- A fixed journal on which a nylon hose pulley turns, on a forklift's mast.
- Datum: the face of the steel plate that carries the pulley.
- The pulley is 50 mm wide with a 30.3 mm bore. It must turn freely when the screw is tight, and must not come off.
- An M12 cap screw, 70 mm long under an 18 mm head, goes through the bush into a thread in the plate. The thinnest plate is 12.7 mm.
- Load: 0.6 kN across the axis, at slow and occasional rotation.
- Dry indoor air; no regular greasing.
- Four per truck, 240 a year.

The screw must clamp something solid while the pulley stays loose, so the bush is longer than the pulley. It has 51.5 mm of journal for a 50 mm pulley, which leaves 1.5 mm of end play. A flange 38 mm across and 4 mm thick keeps the pulley on.

The journal is 30 mm, 0.3 mm under the bore. Pressure on the nylon is only 600 / (30 x 50) = 0.4 MPa, so mild steel S235 without hardening will do. Zinc plating keeps rust off the running surface.

The 13.5 mm bore clears the M12 screw. With 55.5 mm under its head, the screw has 14.5 mm left, enough to use the full thickness of the thinnest plate. All features are round and are turned from bar; a 1 mm chamfer leads the pulley on.

CAD program (build123d, mm):

```python
"""Pulley bush."""

from build123d import *

CLEAR = {3: 3.4, 4: 4.5, 5: 5.5, 6: 6.6, 8: 9, 10: 11, 12: 13.5, 16: 17.5, 20: 22}
LEAD = 1
PULLEY_W = 50
PULLEY_BORE = 30
BUSH_FLANGE = 4


def turned(*profile, at=(Location(),), mode=Mode.ADD):
    """Revolves (radius, z) corners about z."""
    body = Solid.revolve(Face(Wire.make_polygon([(r, 0, z) for r, z in profile])), 360, Axis.Z)
    add([place * body for place in at], mode=mode)


BUSH_L = PULLEY_W + 1.5

r = PULLEY_BORE / 2
with BuildPart() as bush:
    turned((CLEAR[12] / 2, 0), (r - LEAD, 0), (r, LEAD), (r, BUSH_L), (r + 4, BUSH_L), (r + 4, BUSH_L + BUSH_FLANGE), (CLEAR[12] / 2, BUSH_L + BUSH_FLANGE))

result = bush.part
```
